A sheet-metal fairing, about 20 kg with its lamp, stands clear of the fan duct of a firefighting robot. Five screws hold it. This part supports it at the uppermost screw, one on each side of the duct, so we need 120 a year.

Datum is the point where the screw's axis meets the duct. The duct there is a cone of 3 mm steel sheet, and its surface is 3° off square to the screw's axis. The fairing's inner surface crosses the same axis 64 mm further out. The fairing is 2 mm thick and comes off for service. Its screw is an M8 × 12 with a button head.

Driving over rubble can shake the fairing at 3 g, in any direction. Rain, mist and vibration are constant. The duct's inside must stay smooth for the air.

At 3 g a fifth of the fairing pulls with about 120 N, which on a 64 mm arm is under 8 N m at the foot. The post itself hardly notices. The thin cone does, so the foot has to be broad: a 32 mm round bar spreads the moment over a ring of weld about 100 mm long, and nothing has to pierce the duct.

The bar is S235, which welds readily to the sheet. It is cut square at the top and sawn 3° off square at the bottom, so the foot lies flat on the cone and the weld gap stays even. At 120 a year, sawing bar is the cheapest way to both faces.

The top has an M8 thread 16 deep. The screw reaches about 10 mm into it, 1.2 diameters, and can't bottom. The hole is blind, so no water gets to the weld from above.

CAD program (build123d, mm):

```python
"""Top post. z = 0 is its top face, under the fairing, and z points outward along the screw's axis; the brief's datum is the middle of the foot, at z = -64."""

import math
from build123d import *

SIDES = (-1, 1)
X, Y, Z = Vector(1, 0, 0), Vector(0, 1, 0), Vector(0, 0, 1)
PITCH = {3: 0.5, 4: 0.7, 5: 0.8, 6: 1, 8: 1.25, 10: 1.5, 12: 1.75, 16: 2, 20: 2.5, 24: 3}


def cos(degrees):
    return math.cos(math.radians(degrees))


def sin(degrees):
    return math.sin(math.radians(degrees))


def tan(degrees):
    return math.tan(math.radians(degrees))


def round_z(r, angle, z):
    return Vector(r * cos(angle), r * sin(angle), z)


POST_THREAD = 16
SKIN = 2
DUCT_Z = 1802
BORE_R = 597
CONE_T = 3
CONE_X = -300
OUTLET_X = 465
OUTLET_R = 517
FAIRING_R = 650
FAIRING_ROLL = 55
FAIRING_LEAN = 3.7
FAIRING_X = -250
FAIRING_SCREWS = [(-36, -309), (-27, -285), (-17, 151), (35, 130), (-6, 215)]  # degrees round, mm along
CONE_POST_D = 32


def at(x, y, z, way=Z, across=None):
    """A place whose z axis points along way."""
    way = Vector(way)
    return Plane((x, y, z), x_dir=across or (Y if abs(way.normalized().X) > 0.99 else X - way.normalized() * way.normalized().X), z_dir=way).location


def way(place, axis=Z):
    """Where an axis of a place points."""
    return Vector(Plane(place).from_local_coords(axis)) - place.position


def rod(d, start, end, mode=Mode.ADD):
    """A cylinder from one point to another."""
    way = Vector(end) - Vector(start)
    add(Solid.make_cylinder(d / 2, way.length, Plane(start, z_dir=way)), mode=mode)


def holes(d, points, plane=Plane.XY, reach=60):
    """Round holes through all that lies within reach of a plane."""
    add([plane.location * Solid.make_cylinder(d / 2, 2 * reach, Plane((x, y, -reach))) for x, y in points], mode=Mode.SUBTRACT)


def tapped(d, depth, points, plane):
    """Blind threads in the face that a plane lies on, drilled three pitches deeper."""
    core, floor = (d - PITCH[d]) / 2, -depth - 3 * PITCH[d]
    section = [(0, 0), (d / 2, 0), (d / 2, -depth), (core, -depth), (core, floor), (0, floor - core * tan(31))]
    hole = Solid.revolve(Face(Wire.make_polygon([(r, 0, z) for r, z in section])), 360, Axis.Z)
    add([plane.location * Pos(x, y) * hole for x, y in points], mode=Mode.SUBTRACT)


TAPER = math.degrees(math.atan2(BORE_R - OUTLET_R, OUTLET_X - CONE_X))


def cone_r(x):
    """The outside radius of the duct's cone."""
    return BORE_R + CONE_T / cos(TAPER) - (x - CONE_X) * tan(TAPER)


def on_fairing(s, angle, z, r):
    return fairing_frame(s) * at(*round_z(r, s * angle, z), round_z(1, s * angle, 0), Z)


def fairing_frame(s):
    out = Vector(0, s * sin(FAIRING_ROLL), cos(FAIRING_ROLL))
    return at(FAIRING_X, 0, DUCT_Z, X * cos(FAIRING_LEAN) - out * sin(FAIRING_LEAN), out * cos(FAIRING_LEAN) + X * sin(FAIRING_LEAN))


FAIRING_SEATS = [on_fairing(s, a, z, FAIRING_R + SKIN) for s in SIDES for a, z in FAIRING_SCREWS]


def standing(seat, skin):
    """Place, length and mitre of a post that stands on the cone, under a cover's screw."""
    top, out = (seat * Pos(0, 0, -skin - 0.2)).position, way(seat)  # the rim of the post meets the curved cover
    foot = top
    for _ in range(6):
        foot = foot - out * (math.hypot(foot.Y, foot.Z - DUCT_Z) - cone_r(foot.X))
    normal = Vector(0, foot.Y, foot.Z - DUCT_Z).normalized() * cos(TAPER) + X * sin(TAPER)
    return at(*top, out, normal - out * normal.dot(out)), (top - foot).length, out.get_angle(normal)


SIDE_POSTS, TOP_POSTS, MIDDLE_POSTS = ([standing(seat, SKIN) for seat in FAIRING_SEATS[k::len(FAIRING_SCREWS)]] for k in (2, 3, 4))


def cone_post(length, mitre):
    with BuildPart() as part:
        rod(CONE_POST_D, (0, 0, 0), (0, 0, -length - CONE_POST_D))
        split(bisect_by=Plane((0, 0, -length), z_dir=(sin(mitre), 0, cos(mitre))))
        tapped(8, POST_THREAD, [(0, 0)], Plane.XY) if length > 25 else holes(8, [(0, 0)])
    return part.part


result = cone_post(*TOP_POSTS[0][1:])
```
